Two slanting beams tie a palletizer's pusher frame to its uprights, so that the gap between table and lifting floor stays put. Each beam must come off the upright for transport, and this part is its bolted end.

- Mating face: flat vertical plate with four M12 threads, 56 mm apart across and 246 mm apart in height.
- Beam: tube 60 mm wide and 200 mm high, centred on the bolts. It arrives 41 degrees off square in the horizontal plane and is cut to lie flat on the part, to which it is joined for good.
- M12 x 25 bolts are put in from the beam's side with a socket. They need 10 to 14 mm of thread in the mating plate.
- Load: 1.1 kN push or pull, with 0.36 kN m of bending about the vertical.
- Painted, dry hall. 60 a year.

This is a plain flange in 12 mm S235, laser cut with its four holes. With 12 of the M12 x 25 bolt in the flange, 13 is left for the threads.

The slant sets the width. A 60 mm tube cut at 41 degrees covers 79 mm, so the plate is 100 wide and leaves about 10 to each side for the weld. The height of 290 puts 22 mm of plate beyond each bolt.

The bolts stand 23 above and below the tube, which leaves room for their heads. That is also the lever that bends the plate. The 0.36 kN m pulls on two bolts across 56 mm, so each takes 3.2 kN, or 3.5 with the straight pull. 3.5 kN x 23 mm over half the plate's width, 50 x 12² / 6 = 1200 mm³, gives about 67 MPa.

Holes of 13.5 give each bolt 0.75 mm of play all round. That alone doesn't let the welded frames find each other: the two flanges stand 2.16 m apart, and welding easily moves them by 3 mm. So each flange is first bolted to its upright, with the frames set in place, and only then welded to its beam. Corners are rounded to 6.

The model, in CadQuery:

```python
"""Tie flange, drawn lying down: its height runs along y, and z = 0 is the face against the mating plate."""

import cadquery as cq

CLEAR = {4: 4.5, 5: 5.5, 6: 6.6, 8: 9, 10: 11, 12: 13.5, 16: 17.5, 20: 22}  # ISO 273 clearance holes
TIE = dict(flange=(100, 290), plain=12, bolts=(56, 246))  # a bolted beam from each upright to the pusher frame holds the gap between lifting floor and table

result = (
    cq.Workplane("XY")
    .box(*TIE["flange"], TIE["plain"], centered=(True, True, False))
    .edges("|Z")
    .fillet(6)
    .faces(">Z")
    .workplane(origin=(0, 0, 0))
    .rarray(*TIE["bolts"], 2, 2)
    .hole(CLEAR[12])
)
```
